We need the fixed pivot on which a lift arm turns endlessly. Heights are from the top face of the flange it stands on.

- Flange: 15.9 mm thick, 50.5 mm hole, on a second one alike. M12 nuts sit on a 160 mm circle.
- Brake disc: 9.5 mm thick, underside at 28 mm, bore 70.3 mm; it must not turn.
- Shaft seal for 70 mm: 44 to 52 mm.
- Taper bearings: 60 mm bore from 54 to 71 mm; 50 mm bore from 138 to 160 mm, set by a KM10 nut and tab washer.
- Rotating air head: 20.1 mm bore from 177 to 208 mm, sealed by two 16 × 2.5 O-rings.

Air at 7 bar comes from below through a G3/8 fitting and leaves at the top. The arm bends the pivot with 1,700 N m at the lower bearing; the brake twists it with 88 N m. 60 a year.

The lower bearing seat carries the full moment: 1.7 kN m / 21,200 mm³ = 80 MPa. That leaves S355 ample margin, and it welds well, which matters because flange and disc are both welded on.

The part is turned from bar, and its bearing seats are ground after welding. A 50 mm spigot, 21 mm long, passes through the flange and 5 mm into the one below, so it centres both. Above it a 90 mm heel gives the weld a wide circle and stays clear of the nuts. The 62 mm neck sees 73 MPa. A 76 mm collar stops the disc at 28 mm, and the 70 mm land above centres it and runs in the seal.

Between the bearings the shaft tapers from 60 to 50 mm, so the lower cone slides on freely. A 10 mm bore carries the air, opened to 15.25 mm from below for the G3/8 thread. A 15.5 mm drill would leave the thread's core 0.1 mm wider than it may be (15.4 mm at most). The 19.7 mm nose has two O-ring grooves, and a keyway takes the tab washer's tongue.

CAD program (FreeCAD, mm):

```python
"""Swivel spindle."""

import math
import FreeCAD as App
import Part
from FreeCAD import Vector

G38 = (16.66, 1.337, 15.25)  # major, pitch, tap drill; the core may be 15.395 at most
CORD_GROOVE = 3.15
SLIP = 0.02  # the g6 bearing seats lie so much under size
SHOULDER_R = 0.8  # at a bearing's shoulder, inside the corner of its cone
FLANGE_TOP = 2034
BEARING_32912 = (60, 85, 17, 17, 14, 1, 5.35, 34, 12.45, 11.6, -168.6, 180.3)
BEARING_30210 = (50, 90, 21.75, 20, 17, 1.5, 9.4, 20, 16, 14.12, -127.99, 143.47)
KEYWAY_W = 6.35
KEYWAY_DEPTH = 3
KEYWAY_L = 16
SWIVEL_DISC_Z = 2062
SWIVEL_SHOULDER = 2088
SPIGOT_D, SPIGOT_L, HEEL_D, HEEL_H = 50, 21, 90, 10
NECK_D, NECK_R, NECK_TOP, COLLAR_D, LAND_D = 62, 5, 18, 76, 70
SWIVEL_LOWER_SEAT, SWIVEL_SEAT, TAPER_FROM, TAPER_TO = BEARING_32912[0] - SLIP, BEARING_30210[0] - SLIP, 110, 129
DISC_STEP, LAND_TOP = SWIVEL_DISC_Z - FLANGE_TOP, SWIVEL_SHOULDER - FLANGE_TOP
SWIVEL_THREAD, SWIVEL_THREAD_FROM, SWIVEL_THREAD_TO, NOSE_D, NOSE_TOP = BEARING_30210[0], 157, 174, 19.7, 206
NOSE_GROOVES, NOSE_GROOVE_D, NOSE_BORE, SPINDLE_DRILLED, PORT_DEPTH = (188, 198), 16, 10, 138, 12
SPINDLE_HEEL = [(SPIGOT_D / 2 - 1, -SPIGOT_L), (SPIGOT_D / 2, 1 - SPIGOT_L), (SPIGOT_D / 2, 0), (HEEL_D / 2, 0), (HEEL_D / 2, HEEL_H)]
SPINDLE_NECK = [(NECK_D / 2, HEEL_H, NECK_R), (NECK_D / 2, NECK_TOP), (COLLAR_D / 2, NECK_TOP + (COLLAR_D - NECK_D) / 2)]
SPINDLE_SEATS = [(COLLAR_D / 2, DISC_STEP), (LAND_D / 2, DISC_STEP), (LAND_D / 2, LAND_TOP - 1.5), (LAND_D / 2 - 0.6, LAND_TOP), (SWIVEL_LOWER_SEAT / 2, LAND_TOP, SHOULDER_R),
                 (SWIVEL_LOWER_SEAT / 2, TAPER_FROM), (SWIVEL_SEAT / 2, TAPER_TO), (SWIVEL_SEAT / 2, SWIVEL_THREAD_FROM - 1), (SWIVEL_THREAD / 2, SWIVEL_THREAD_FROM),
                 (SWIVEL_THREAD / 2, SWIVEL_THREAD_TO - 1), (SWIVEL_THREAD / 2 - 1, SWIVEL_THREAD_TO), (NOSE_D / 2, SWIVEL_THREAD_TO), (NOSE_D / 2, NOSE_TOP - 1.5), (NOSE_D / 2 - 0.6, NOSE_TOP)]


def half_section(outside):
    """The section of a turned piece, from (radius, z) points with z rising; a third number rounds that corner,
    which lies between a flat shoulder and the cylinder that stands on it."""
    foot = Vector(0, 0, outside[0][1])
    head = Vector(0, 0, outside[-1][1])
    edges = []
    last = foot
    for r, z, *rounding in outside:
        if rounding:
            radius = rounding[0]
            start = Vector(r + radius, 0, z)
            end = Vector(r, 0, z + radius)
            inset = radius * (1 - math.sqrt(0.5))
            middle = Vector(r + inset, 0, z + inset)
            edges.append(Part.LineSegment(last, start).toShape())
            edges.append(Part.Arc(start, middle, end).toShape())
            last = end
        else:
            corner = Vector(r, 0, z)
            edges.append(Part.LineSegment(last, corner).toShape())
            last = corner
    edges.append(Part.LineSegment(last, head).toShape())
    edges.append(Part.LineSegment(head, foot).toShape())
    return Part.Face(Part.Wire(edges))


def groove(root, width, z):
    """What a groove takes from a shaft."""
    base = Vector(0, 0, z - width / 2)
    return Part.makeCylinder(root / 2 + 6, width, base).cut(Part.makeCylinder(root / 2, width, base))


def blind_hole(d, depth, z, angle=118):
    """A drilled hole with its point, up from z."""
    point = d / 2 / math.tan(math.radians(angle / 2))
    hole = Part.makeCylinder(d / 2, depth, Vector(0, 0, z))
    return hole.fuse(Part.makeCone(d / 2, 0, point, Vector(0, 0, z + depth)))


def keyway(seat, top):
    """The slot for a tab washer's tongue, on the +x side of a spindle's thread."""
    x = seat / 2 - KEYWAY_DEPTH
    r = KEYWAY_W / 2
    low, high = top - KEYWAY_L, top + KEYWAY_L
    a, b = Vector(x, -r, low), Vector(x, r, low)
    c, d = Vector(x, r, high), Vector(x, -r, high)
    outline = Part.Wire([
        Part.Arc(a, Vector(x, 0, low - r), b).toShape(),
        Part.LineSegment(b, c).toShape(),
        Part.LineSegment(c, d).toShape(),
        Part.LineSegment(d, a).toShape(),
    ])
    return Part.Face(outline).extrude(Vector(2 * KEYWAY_DEPTH, 0, 0))


spindle = half_section([*SPINDLE_HEEL, *SPINDLE_NECK, *SPINDLE_SEATS]).revolve(Vector(0, 0, 0), Vector(0, 0, 1), 360)
for z in NOSE_GROOVES:
    spindle = spindle.cut(groove(NOSE_GROOVE_D, CORD_GROOVE, z))
spindle = spindle.cut(Part.makeCylinder(NOSE_BORE / 2, NOSE_TOP))
spindle = spindle.cut(blind_hole(G38[2], SPINDLE_DRILLED, -SPIGOT_L, 140))
spindle = spindle.cut(Part.makeCylinder(G38[0] / 2, PORT_DEPTH, Vector(0, 0, -SPIGOT_L)))
spindle = spindle.cut(keyway(SWIVEL_THREAD, SWIVEL_THREAD_TO))

result = spindle
Part.show(result)
```
